Where a drone's cross rail meets two lengthwise tubes and a leg, one joint must hold all four. All tubes are 25 mm outside with a 1 mm wall, and their centre lines cross at one point. The rail runs through unbroken, and the joint is slid along it from one end. The other three tubes end 15 mm from the crossing: two level, opposite each other and square to the rail, and one straight down. The floor is 210 mm below the crossing. A landing on one foot brings 190 N upward and 95 N sideways at the floor. Two of the six joints in each craft are used upside down with a post in place of the leg, and there propeller blades sweep 60 mm from the crossing on the post's side. Thirty are needed a year.

Thirty joints a year don't pay for a mould, and the crossing sockets would be awkward to mill, so the node is powder printed in PA12. An 84 mm sleeve takes the rail. Three sockets, each 35 mm deep, take the other tubes against a shoulder 15 mm from the crossing. They end 50 mm out, short of the blades.

Bores of 25.4 mm leave a 0.2 mm bond line. Each socket bonds over π × 25 × 35 = 2,750 mm², so 190 N is only 0.07 MPa.

The side load bends the leg's socket. Hollow-edged webs, 5 mm thick, tie it to all four level arms. Just below them 95 N × 176 mm on a 1,414 mm³ section gives 12 MPa.

Two rivet holes place and clock the sleeve on the rail, and two 2.5 mm ports let epoxy in afterwards. A third rivet hole serves one level socket.

The part in FreeCAD (millimetres):

```python
"""Leg node."""

import math

import FreeCAD as App
import Part
from FreeCAD import Vector

TUBE_D = 25
GLUE_GAP = 0.4  # on the diameter: a bond line of 0.2
LEAD_IN = 0.6
SLEEVE_D, SLEEVE_HALF = 31, 42  # the part of a node that a tube runs through
SOCKET_D, SOCKET_FLOOR, SOCKET_MOUTH = 30.4, 15, 50
NODE_HOLLOW = 20
GUSSET_R, GUSSET_T = 25, 5
RIVET_D = 3.2
RIVET_HOLE = 3.3
RIVET_AT = 33
RIVET_SEAT = SLEEVE_D / 2 + LEAD_IN
PORT_D, PORT_AT = 2.5, 22  # epoxy is injected here, once two rivets have placed and clocked the sleeve
O = Vector(0, 0, 0)
X, Y, Z = Vector(1, 0, 0), Vector(0, 1, 0), Vector(0, 0, 1)


def rod(d, start, end):
    """A cylinder from one point to another."""
    way = end - start
    return Part.makeCylinder(d / 2, way.Length, start, way)


def lead_in(d, mouth, floor):
    """The lead-in chamfer at the mouth of a round hole."""
    return Part.makeCone(d / 2 + LEAD_IN, d / 2, LEAD_IN, mouth, floor - mouth)


def gusset(way):
    """A hollow-edged web between a level arm of a node and its downward socket."""
    reach = TUBE_D / 2 + 2 + GUSSET_R
    side = way.cross(Z)
    centre = (way - Z) * reach
    upper = centre + Z * GUSSET_R
    middle = centre + (Z - way) * (GUSSET_R / math.sqrt(2))
    lower = centre - way * GUSSET_R
    straight = Part.makePolygon([lower, Z * -reach, O, way * reach, upper])
    hollow = Part.Arc(upper, middle, lower).toShape()
    web = Part.Face(Part.Wire(straight.Edges + [hollow]))
    web.translate(side * (-GUSSET_T / 2))
    return web.extrude(side * GUSSET_T)


def sockets(part, ways):
    """Bonding sockets, each with a shoulder for its tube's end."""
    d = TUBE_D + GLUE_GAP
    for way in ways:
        mouth, floor = way * SOCKET_MOUTH, way * SOCKET_FLOOR
        part = part.cut(rod(d, mouth, floor))
        part = part.cut(lead_in(d, mouth, floor))
        part = part.cut(rod(NODE_HOLLOW, mouth, O))
    return part


ways = [X, X * -1, Z * -1]
rivets = [(X, Z)]
sleeve_rivets = X

p = rod(SLEEVE_D, Y * -SLEEVE_HALF, Y * SLEEVE_HALF)
for way in ways:
    p = p.fuse(rod(SOCKET_D, O, way * SOCKET_MOUTH))
for way in (Y, Y * -1, X, X * -1):
    p = p.fuse(gusset(way))
p = p.removeSplitter()

p = p.cut(rod(TUBE_D + GLUE_GAP, Y * -SLEEVE_HALF, Y * SLEEVE_HALF))
for way in (Y, Y * -1):
    p = p.cut(lead_in(TUBE_D + GLUE_GAP, way * SLEEVE_HALF, O))
p = sockets(p, ways)

for at, out in [(socket * RIVET_AT, side) for socket, side in rivets] + [(Y * (s * RIVET_AT), sleeve_rivets) for s in (1, -1)]:
    p = p.fuse(rod(2.4 * RIVET_D, at + out * (TUBE_D / 2 + 1), at + out * RIVET_SEAT))  # flat seat for the head
    p = p.cut(rod(RIVET_HOLE, at + out * SLEEVE_D, at))
for way in (Y, Y * -1):
    p = p.cut(rod(PORT_D, way * PORT_AT + sleeve_rivets * SLEEVE_D, way * PORT_AT))

result = p.removeSplitter()
Part.show(result)
```
